Between a vacuum cup's fitting and its lip, we need a food-grade bellows that shuts by at least 12 mm at minus 40 kPa, tilts 25 degrees, springs back, stays round at minus 75 kPa and is nowhere wider than 41 mm. Taking the lip's top face as zero, the fitting's flat seat is at 25.6 mm, with a groove 23.6 mm across and 2.15 mm wide just under it and then a 24.8 mm flange whose end tapers to 23.6 mm; the lip grips from outside with a bead of 17.9 mm bore, 1.5 mm thick, just below zero, in a socket 4.3 mm deep that narrows from 19.8 to 17.6 mm, and a retainer with an 11.5 mm neck comes up the middle, its 13.1 mm barb catching at 1.8 mm below zero with up to 41 N. Both ends go together by hand, 20,000 times a year.

Three folds of 7.6 mm pitch have five full flanks, each closing from 3.8 mm to a wall of at most about 1.25 mm. That gives 12.7 mm, and the end folds add some more. The wall is 0.7 mm at the roots, which bend (about 0.85 mm at the lowest), and thicker at the crests, which must stay round and carry half-round hoops as well. Blow moulding would thin exactly those crests, so I injection mould it in TPU over a core. To come off, the top bead then has to stretch from 22.6 to 30.8 mm, and the upper two roots from 21.4 to 30.8 mm, or 44%, which a soft grade must survive.

That bead is 1.8 mm thick, grips the fitting's groove by 0.5 mm a side, and has a funnel that finds the flange's taper.

The foot is a stout ring. Outside, an 18.5 mm groove takes the lip's bead. Inside, a ridge 2.2 mm thick with an 11.5 mm bore gives the barb 0.8 mm a side to catch on, and a small lead-in guides it.

The part in FreeCAD (millimetres):

```python
"""Bellows 41, for the cup with a 41 mm lip. The sizes under 34 are for a smaller cup and aren't used here."""

import FreeCAD as App
import Part
from FreeCAD import Vector
from math import atan2, cos, degrees, radians, sin, sqrt, tan

CUPS = (41, 34)
GROOVE_D = {41: 23.6, 34: 18.8}
FOLDS = 3
FOLD_PITCH = {41: 7.6, 34: 6}
FIRST_ROOT = {41: 2.7, 34: 1.6}  # above the lip
FLANK_ANGLE = {41: 27, 34: 28}
ROOT_D = {41: 22.8, 34: 16}
ROOT_R = 0.3
FOLD_D = {41: 33.2, 34: 23.4}
CREST_D = {41: 34, 34: 24.4}  # over the hoops
HOOP_R = {41: 0.8, 34: 0.7}
HOOP_BLEND = 0.5
TOP_D = {41: 31, 34: 22.4}
TOP_RISE = {41: 3.9, 34: 2.8}  # above the highest crest
TOP_FACE_D = {41: 28, 34: 20.8}
TOP_ANGLE = 33
TOP_R = {41: 1.5, 34: 0.8}
FOOT_D = {41: 29.6, 34: 21.4}
FOOT_EDGE = 0.9
FOOT_R = 0.5
SEAM_WIDTH, SEAM_HEIGHT = 0.3, 0.15  # where the halves of the mould meet
SOFT_R, CATCH_R = 0.3, 0.2  # small radii of all moulded pieces
ROOT_WALL = {41: 0.7, 34: 0.6}
CREST_WALL = {41: 1.25, 34: 0.85}
HOLLOW_R = {41: 0.35, 34: 0.6}
BEAD = 1.8
BEAD_GRIP = {41: 0.5, 34: 0.35}  # stretch a side, 3.9 to 4.4%
FUNNEL = {41: 1, 34: 1.1}  # the lead-in, a side
FUNNEL_DEPTH = 1.4
BEAD_HEEL = {41: 0.35, 34: 0.2}
BEAD_ROOM_D = {41: 27.8, 34: 21}
FOOT_BORE = {41: 15, 34: 12.6}
FOOT_GROOVE_D = {41: 18.5, 34: 15}
FOOT_GROOVE = {41: 1.8, 34: 1.5}
FOOT_FLANGE_D = {41: 19.8, 34: 16.6}
FOOT_END_D = {41: 17.6, 34: 13.8}  # the cone starts inside the bore of the lip's bead, 17.9 or 14.4
FOOT_LAND = 0.3
RIDGE = {41: 2.2, 34: 2}
RIDGE_LEAD, RIDGE_LEAD_DEPTH = 0.4, 1
NECK_D = {41: 11.5, 34: 9.5}
BELLOWS_HEIGHT = {c: FIRST_ROOT[c] + (FOLDS - 0.5) * FOLD_PITCH[c] + TOP_RISE[c] for c in CUPS}
FOOT_DEPTH = {c: FOOT_GROOVE[c] + RIDGE[c] for c in CUPS}


def slope(angle):
    return tan(radians(angle))


def setback(half_angle):
    """How far a fillet of radius 1 stands back from its corner."""
    return 1 / sin(radians(half_angle)) - 1


def outline(*corners):
    """A closed outline in the YZ plane through corners (r, z) or (r, z, fillet radius).

    A fourth item lists the points of a chain of arcs that takes the place of the fillet's middle.
    """
    points, rounds = [Vector(0, corner[0], corner[1]) for corner in corners], []
    for k, (point, corner) in enumerate(zip(points, corners)):
        if len(corner) == 2:
            rounds.append([point])
            continue
        back, on = [(points[(k + step) % len(points)] - point).normalize() for step in (-1, 1)]
        radius, half = corner[2], degrees(back.getAngle(on)) / 2
        middle = point + (back + on).normalize() * (radius * setback(half))
        chain = corner[3] if len(corner) > 3 else [middle]
        reach = radius / slope(half)
        rounds.append([point + back * reach, *chain, point + on * reach])
    edges = []
    for path, following in zip(rounds, rounds[1:] + rounds[:1]):
        for k in range(0, len(path) - 2, 2):
            edges.append(Part.Arc(path[k], path[k + 1], path[k + 2]).toShape())
        edges.append(Part.LineSegment(path[-1], following[0]).toShape())
    return Part.Face(Part.Wire(edges))


cup = 41

pitch, top, angle = FOLD_PITCH[cup], BELLOWS_HEIGHT[cup], FLANK_ANGLE[cup]
roots = [FIRST_ROOT[cup] + k * pitch for k in range(FOLDS)]
crests = [z + pitch / 2 for z in roots]
# The flanks meet at these radii before they are rounded, outside and inside.
root = ROOT_D[cup] / 2 - ROOT_R * setback(angle)
fold = root + pitch / 2 / slope(angle)
fold_r = (fold - FOLD_D[cup] / 2) / setback(angle)
waist, hollow = root - ROOT_WALL[cup] / sin(radians(angle)), fold - CREST_WALL[cup] / sin(radians(angle))
inner_angle = degrees(atan2(pitch / 2, hollow - waist))
waist_r = (ROOT_D[cup] / 2 - ROOT_WALL[cup] - waist) / setback(inner_angle)

# A half-round hoop on each crest, blended into the fold
fold_centre = Vector(0, FOLD_D[cup] / 2 - fold_r, 0)
hoop_centre = Vector(0, CREST_D[cup] / 2 - HOOP_R[cup], 0)
gap = hoop_centre.y - fold_centre.y
along = (gap**2 + (fold_r + HOOP_BLEND)**2 - (HOOP_R[cup] + HOOP_BLEND)**2) / (2 * gap)
blend_centre = fold_centre + Vector(0, along, sqrt((fold_r + HOOP_BLEND)**2 - along**2))
to_fold = (fold_centre - blend_centre).normalize()
to_hoop = (hoop_centre - blend_centre).normalize()
flank_normal = Vector(0, sin(radians(angle)), cos(radians(angle)))
upper = [
    blend_centre + to_hoop * HOOP_BLEND,
    blend_centre + (to_fold + to_hoop).normalize() * HOOP_BLEND,
    blend_centre + to_fold * HOOP_BLEND,
    fold_centre + (flank_normal - to_fold).normalize() * fold_r,
]
lower = [Vector(0, p.y, -p.z) for p in reversed(upper)]
hoop = lower + [Vector(0, CREST_D[cup] / 2, 0)] + upper

outside = [c for a, b in zip(roots, crests)
           for c in ((root, a, ROOT_R), (fold, b, fold_r, [p + Vector(0, 0, b) for p in hoop]))]
inside = [c for a, b in zip(roots, crests) for c in ((waist, a, waist_r), (hollow, b, HOLLOW_R[cup]))]
foot, foot_bore, groove, flange = FOOT_D[cup] / 2, FOOT_BORE[cup] / 2, FOOT_GROOVE_D[cup] / 2, FOOT_FLANGE_D[cup] / 2
catch, bottom, neck = -FOOT_GROOVE[cup], -FOOT_DEPTH[cup], NECK_D[cup] / 2
shoulder, face = TOP_D[cup] / 2, TOP_FACE_D[cup] / 2
bead, room = GROOVE_D[cup] / 2 - BEAD_GRIP[cup], BEAD_ROOM_D[cup] / 2

profile = outline(
    # Foot with its cone and the groove for the lip, and the folds
    (0, bottom), (FOOT_END_D[cup] / 2, bottom), (flange, catch - FOOT_LAND), (flange, catch, CATCH_R),
    (groove, catch, SOFT_R), (groove, 0, SOFT_R), (foot, 0, SOFT_R), (foot, FOOT_EDGE, FOOT_R),
    *outside,
    # Shoulder under the fitting
    (shoulder, crests[-1] + (fold - shoulder) * slope(angle)),
    (shoulder, top - (shoulder - face) * slope(TOP_ANGLE), TOP_R[cup]),
    (face, top), (0, top))
body = profile.revolve(Vector(0, 0, 0), Vector(0, 0, 1), 360)

# A fine seam runs up the front and the back
seam = profile.translated(Vector(-SEAM_WIDTH / 2, SEAM_HEIGHT, 0)).extrude(Vector(SEAM_WIDTH, 0, 0))
seam = seam.common(Part.makeBox(2 * SEAM_WIDTH, CREST_D[cup], top - 2 * SOFT_R, Vector(-SEAM_WIDTH, 0, SOFT_R)))
body = body.fuse([seam, seam.mirror(Vector(0, 0, 0), Vector(0, 1, 0))])

# The room inside, from the ridge for the retainer up to the bead and its funnel
cavity = outline(
    (0, bottom), (neck + RIDGE_LEAD, bottom), (neck, bottom + RIDGE_LEAD_DEPTH), (neck, catch, CATCH_R), (foot_bore, catch, FOOT_R),
    (foot_bore, roots[0] + (foot_bore - waist) * slope(inner_angle), FOOT_R), *inside[1:],
    (room, crests[-1] + (hollow - room) * slope(inner_angle)), (room, top - BEAD, CATCH_R),
    (bead + BEAD_HEEL[cup], top - BEAD, CATCH_R), (bead, top - FUNNEL_DEPTH, SOFT_R), (bead + FUNNEL[cup], top), (0, top))

result = body.cut(cavity.revolve(Vector(0, 0, 0), Vector(0, 0, 1), 360))
Part.show(result)
```
